Background: a twin lamp rides above a sewer crawler's camera, on a lift that should carry little weight. Datum: the lamp's axis, with z forward from the carrier's front face.
- Below, at 19 mm under the axis, it seats on a gasketed foot, 44 wide, from z = -45 to 24. The gasket covers the foot only from z = -45 to -0.5. Wires rise through the foot's 22 x 34 well, centred at z = -23.
- Four M4 bolts pass down through it into the carrier, at x = ±16.5, z = -38 and -18.
- In front, at z = 53, an 80 x 38 bezel is held by M3 screws at x = ±35, y = ±14. The joint must hold 1 bar.
- The LED board is 69 x 27 with round ends and lies 8 mm behind that face. Its M2.5 screws are at y = ±9.5.
- A hoisting bar may press on the back and must slide off over the top.
- 100 a year, used under water.

Low weight, a pressure-tight front and a back that takes a push all suit one block of aluminium 6061, milled from below, above and the front, then anodised.

The front room is 8 mm deep and 1 mm wider than the board. An O-ring groove runs round it, inside the bezel's screws, so the bezel seats on metal and no screw hole can leak. A 10 mm bore leads the wires back to a well that matches the foot's.

Behind the front the block narrows from 80 to 44 mm, the foot's width. Two pockets in the underside, one each side of the wire bore, save about 150 g. They lie outside the gasket and may fill with water, so 2 mm stays between them and the bore, and 4 mm behind the room.

The rear wall has no openings, and a 3 mm bevel along its top edge lets the hoisting bar ride over. The bolt heads are sunk 8 mm.

The model, in CadQuery:

```python
"""Lamp housing."""

import cadquery as cq

PITCH = {1.6: 0.35, 2: 0.4, 2.5: 0.45, 3: 0.5, 4: 0.7, 5: 0.8, 6: 1}  # ISO 261, coarse
CLEARANCE = {1.6: 1.8, 2: 2.4, 2.5: 2.9, 3: 3.4, 4: 4.5, 5: 5.5, 6: 6.6}  # ISO 273, medium
GROOVE_W = 2
GROOVE_DEEP = 1.2
LAMP_W = 80
LAMP_H = 38
LAMP_R = 7
LAMP_FRONT = 53
LAMP_BACK = -45
LAMP_TAPER = (8, 30)
LAMP_ROOM = 8
LAMP_ROOM_L, LAMP_ROOM_W, LAMP_SEAL_W = 42, 28, 32  # the bezel seats on metal, over an O-ring in a groove round the room
LAMP_RAMP = 3  # a bail that is hoisted with the lift up presses on the solid backs of carrier and lamp, folds the lift through its clutch, and rides over this edge
LAMP_POCKET = [(7, 0, 5.7), (19, 0, 5.7), (19, 10, 6), (36, 30, 6), (36, 41, 6), (7, 41, 6)]  # in the underside, on each side of the wire way
LAMP_BEZEL_SCREWS = [(x, y) for x in (-35, 35) for y in (-14, 14)]
FOOT_W = 44
FOOT_BOLTS = [(x, z) for x in (-16.5, 16.5) for z in (-38, -18)]
FOOT_WELL = (22, 34)
FOOT_WELL_AT = -23


def tapped(part, points, m, depth):
    part = part.pushPoints(points).hole(m, depth)
    return part.pushPoints(points).hole(m - PITCH[m], depth + 2 * PITCH[m])


def outline(corners):
    """A sketch through corners (x, y) or (x, y, radius)."""
    flat = cq.Sketch().polygon([c[:2] for c in [*corners, corners[0]]])
    for x, y, radius in [c for c in corners if len(c) == 3]:
        flat = flat.reset().vertices(cq.selectors.NearestToPointSelector((x, y, 0))).fillet(radius)
    return flat.reset()


def both_sides(corners):
    return [*corners, *[(-c[0], *c[1:]) for c in corners[::-1]]]


def straight_slot(between, width, depth):
    """A slot's solid, down from the lamp's front."""
    return cq.Workplane("XY", origin=(0, 0, LAMP_FRONT)).slot2D(between + width, width).extrude(-depth)


def rounded_box(half, span, radius):
    return outline(both_sides([(half, span[0], radius), (half, span[1], radius)]))


LAMP_BOLT_SINK = 8


def foot_well(y):
    well = rounded_box(FOOT_WELL[0] / 2, (FOOT_WELL_AT - FOOT_WELL[1] / 2, FOOT_WELL_AT + FOOT_WELL[1] / 2), 6)
    return cq.Workplane("XZ", origin=(0, y, 0)).placeSketch(well).extrude(LAMP_H)


LAMP_BOARD_SCREWS = [(0, -9.5), (0, 9.5)]

housing = (
    cq.Workplane("XY", origin=(0, 0, LAMP_BACK))
    .box(LAMP_W, LAMP_H, LAMP_FRONT - LAMP_BACK, centered=(True, True, False))
    .edges("|Z")
    .fillet(LAMP_R)
)
plan = [(FOOT_W / 2, LAMP_BACK, 3), (FOOT_W / 2, LAMP_TAPER[0], 10), (LAMP_W / 2 + 1, LAMP_TAPER[1]), (LAMP_W / 2 + 1, LAMP_FRONT)]
housing = housing.intersect(cq.Workplane("XZ").placeSketch(outline(both_sides(plan))).extrude(LAMP_H, both=True))
ramp = (
    cq.Workplane("YZ")
    .polyline([(LAMP_H / 2 - LAMP_RAMP, LAMP_BACK), (LAMP_H / 2, LAMP_BACK), (LAMP_H / 2, LAMP_BACK + LAMP_RAMP)])
    .close()
    .extrude(LAMP_W, both=True)
)
housing = housing.cut(ramp)
housing = housing.cut(straight_slot(LAMP_ROOM_L, LAMP_ROOM_W, LAMP_ROOM))
groove = straight_slot(LAMP_ROOM_L, LAMP_SEAL_W + GROOVE_W, GROOVE_DEEP).cut(
    straight_slot(LAMP_ROOM_L, LAMP_SEAL_W - GROOVE_W, GROOVE_DEEP)
)
housing = housing.cut(groove)
housing = housing.cut(foot_well(LAMP_H / 2 - 4))
pocket = cq.Workplane("XZ", origin=(0, LAMP_H / 2 - 4, 0)).placeSketch(outline(LAMP_POCKET)).extrude(LAMP_H)
housing = housing.cut(pocket).cut(pocket.mirror("YZ"))

housing = housing.copyWorkplane(cq.Workplane("XY", origin=(0, 0, LAMP_FRONT - LAMP_ROOM)))
housing = housing.pushPoints([(0, 0)]).hole(10, LAMP_FRONT - LAMP_ROOM + 8)  # wire way
housing = tapped(housing, LAMP_BOARD_SCREWS, 2.5, 5.5)

housing = housing.copyWorkplane(cq.Workplane("XY", origin=(0, 0, LAMP_FRONT)))
housing = tapped(housing, LAMP_BEZEL_SCREWS, 3, 7.5)

housing = (
    housing.copyWorkplane(cq.Workplane("ZX", origin=(0, LAMP_H / 2, 0)))
    .pushPoints([(z, x) for x, z in FOOT_BOLTS])
    .cboreHole(CLEARANCE[4], 7.5, LAMP_BOLT_SINK, LAMP_H)
)

result = housing
```
